- Hangs a steering servo under a sailboat's deck, with its output through the deck.
- Datum: the output's axis; x aft, y to starboard.
- Servo: case 40.4 × 20 mm, its middle at x = -10.1. Ears 55 mm long, their underside 10 mm below the case's top, with four holes at x = -34.85 and 14.65, y = ±5. The lead leaves low at the fore end.
- A rubber ring, 3 mm thick, lies between the case's top and the deck's underside and must be squeezed by about a quarter.
- Deck: four 3.4 mm holes at x = -43 and 23, y = ±18, for M3 × 8 screws from above. A 3 mm doubler is glued under it, with 9.4 mm holes on the same centres.
- At stall: 2 N m, or 44 N in a pushrod 45 mm off the axis.
- Damp and salty; the servo gets replaced.
- 10 a year.

The seal sets the height. The case's top is 10 mm above the underside of the ears, and a 3 mm ring squeezed by 0.75 leaves 2.25, so four posts of 12.25 mm stop against the deck and fix the squeeze however hard the screws are turned.

Posts, ledge and slot in one piece suit sintered PA12; at ten a year no tool would pay. The plate is 76 × 46 mm and 8 mm thick. Its slot, 41.2 mm wide, is open to starboard with a 1 mm lead-in, so the servo slides in sideways with its lead hanging free below.

The posts are 9 mm across and enter the doubler's holes with 0.2 mm of play all round, as much as the screws have in the deck. Clamped to the deck, they carry the pushrod's 44 N by friction; should they slip, doubler and screws share it, and even one M3 screw bears 44 N with ease. All threads are inserts in 4 mm holes, as the servo will be changed: 8.5 mm deep in the posts, through the plate under the ears.

The part in FreeCAD (millimetres):

```python
"""Servo bracket. Its ledge, which carries the servo's ears, is z = 0. It is open to starboard: the servo slides in, with its lead below."""

import FreeCAD as App
import Part
from FreeCAD import Vector

DECK_CORE, DECK_SKIN = 3, 0.25  # plywood, with 200 g/m2 glass cloth in epoxy on each face
DECK_T = DECK_CORE + 2 * DECK_SKIN
SERVO_CASE = (40.4, 20, 36.7)
SERVO_AXIS = 10.1
SERVO_UP = 10
SERVO_MID = SERVO_AXIS - SERVO_CASE[0] / 2
SERVO_EARS = [(SERVO_MID + x, y) for x in (-24.75, 24.75) for y in (-5, 5)]
SEAL_T, SEAL_SQUEEZE = 3, 0.75  # 40 Shore A
SERVO_Z = -DECK_T - SEAL_T + SEAL_SQUEEZE - SERVO_UP
BRACKET_T, BRACKET_POSTS = 8, [(x, y) for x in (-43, 23) for y in (-18, 18)]
BRACKET_SIZE, BRACKET_POST_D = (76, 46), 9

high = -DECK_T - SERVO_Z
length, width = BRACKET_SIZE
bracket = Part.makeBox(length, width, BRACKET_T, Vector(SERVO_MID - length / 2, -width / 2, -BRACKET_T))
bracket = bracket.makeFillet(5, [e for e in bracket.Edges if abs(e.Length - BRACKET_T) < 1e-6])

opening = SERVO_CASE[0] + 0.8
bracket = bracket.cut(Part.makeBox(opening, width, BRACKET_T, Vector(SERVO_MID - opening / 2, -SERVO_CASE[1] / 2 - 0.3, -BRACKET_T)))
mouth = [e for e in bracket.Edges
         if abs(e.CenterOfMass.y - width / 2) < 1e-6 and abs(e.CenterOfMass.x - SERVO_MID) < SERVO_CASE[0] / 2 + 1]
bracket = bracket.makeChamfer(1, mouth)

posts = [Part.makeCylinder(BRACKET_POST_D / 2, high, Vector(x, y, 0)) for x, y in BRACKET_POSTS]
bracket = bracket.fuse(posts).removeSplitter()
bracket = bracket.makeChamfer(0.6, [e for e in bracket.Edges if abs(e.CenterOfMass.z - high) < 1e-6])

holes = [Part.makeCylinder(2, 8.5, Vector(x, y, high - 8.5)) for x, y in BRACKET_POSTS]  # for M3 inserts
holes += [Part.makeCylinder(2, BRACKET_T, Vector(x, y, -BRACKET_T)) for x, y in SERVO_EARS]
bracket = bracket.cut(holes)

result = bracket
Part.show(result)
```
